We need 80 plates a year that hold a servo motor beside a ball screw, joined by a toothed belt.

Datum: the screw's axis, on the face of the bearing housing. That face has four M5 threads on a 49.5 mm square about the axis. Its 28 mm bore holds two bearings, whose outer rings lie 3 mm below the face and must be clamped through a laminated shim, sold 1 mm thick and peeled to about 0.5 at assembly. The screw's locknut turns in front of them; it is 22 mm across its corners and stands out 9 mm past the face. The screw pushes on them with up to 1,080 N.

The motor's axis is parallel, 110 mm away, and needs 3 mm of adjustment to tighten the belt. Its flange, on the housing's side, is 60 mm square with a 50 mm pilot and four M5 clearance holes on a 49.5 mm square. Belt pull is 80 N, 240 at peak.

On the far side, the pulleys' teeth start 18 mm from the datum face. Their hubs, 22 mm across on the screw and 26 on the motor, reach back to 10. A belt cover takes two M3 screws midway, 29 mm to each side.

Two jobs meet here: clamping the bearings, and letting the motor slide. I mill the plate from 6061, from both sides, 180 x 68 x 12. The width leaves 4 beside the motor's flange.

A spigot 2.5 high enters the housing's bore. With the shim it fills the 3 mm down to the outer rings; the shim is peeled until they are just clamped, which takes up the scatter of bearings, bore and spigot, so the four M5 screws that hold the plate also clamp the bearings. Its 23.5 bore clears the locknut's corners by about 0.8, and lets the pulley's 22 hub dip in.

At 12 thick the plate stays 6 clear of the belt's teeth. The M5 heads sink 5.5 and still have 6.5 of metal below them.

At the motor, pilot hole and screw holes are slots with 3 mm of travel. The nuts lie on the belt side, out of a spanner's reach, so they sit in pockets 8.2 wide and 6 deep that keep them from turning. The motor is then slid and tightened from its own side.

The model, in CadQuery:

```python
"""Motor plate. Origin on the screw's axis, x toward the motor. Its spigot, below z = 0, clamps the bearings' outer rings through a shim."""

import cadquery as cq

SIDES = (-1, 1)
CLEAR = {3: 3.4, 4: 4.5, 5: 5.5, 6: 6.6, 8: 9, 10: 11}
SINK = {3: 6.5, 4: 8.5, 5: 9.5, 6: 11, 8: 14.5}
THRUST = (12, 28, 8)  # 7001: bore, outside, width
SPIGOT = 3
SHIM = 0.5
BELT_SPAN = 110
BELT_TAKE_UP = 3
MOTOR_PLATE_W = 68
MOTOR_PLATE_T = 12
MOTOR_PLATE_END = BELT_SPAN + 36
BELT_COVER_SCREWS = [(BELT_SPAN / 2, b * 29) for b in SIDES]
MOTOR_PILOT = 50
MOTOR_HOLE = 24.75
MOTOR_HOLES = [(a * MOTOR_HOLE, b * MOTOR_HOLE) for a in SIDES for b in SIDES]


def long_hole(length, d):
    """The size of a slot whose ends' centres lie length apart."""
    return length + d, d


t = MOTOR_PLATE_T
plate = (
    cq.Workplane("XY")
    .box(MOTOR_PLATE_END + MOTOR_PLATE_W / 2, MOTOR_PLATE_W, t, centered=(False, True, False))
    .translate((-MOTOR_PLATE_W / 2, 0, 0))
    .edges("|Z")
    .fillet(4)
)
spigot = cq.Workplane("XY").circle((THRUST[1] - 0.04) / 2).extrude(-(SPIGOT - SHIM))

plate = (
    plate.union(spigot)
    .faces(">Z")
    .workplane(origin=(0, 0, t))
    .hole(23.5)
    .pushPoints(MOTOR_HOLES)
    .cboreHole(CLEAR[5], SINK[5], 5 + 0.5)
)

# The motor slides in these to tension its belt; its nuts are captive in the pockets of the top face.
bolts = [(BELT_SPAN + u, v) for u, v in MOTOR_HOLES]
plate = (
    plate.faces(">Z")
    .workplane(origin=(0, 0, t))
    .pushPoints([(BELT_SPAN, 0)])
    .slot2D(*long_hole(BELT_TAKE_UP, MOTOR_PILOT + 0.1))
    .cutThruAll()
    .pushPoints(bolts)
    .slot2D(*long_hole(BELT_TAKE_UP, CLEAR[5]))
    .cutThruAll()
    .pushPoints(bolts)
    .slot2D(*long_hole(BELT_TAKE_UP + 3, 8.2))
    .cutBlind(-t / 2)
    .pushPoints(BELT_COVER_SCREWS)
    .hole(3)
)

result = plate
```
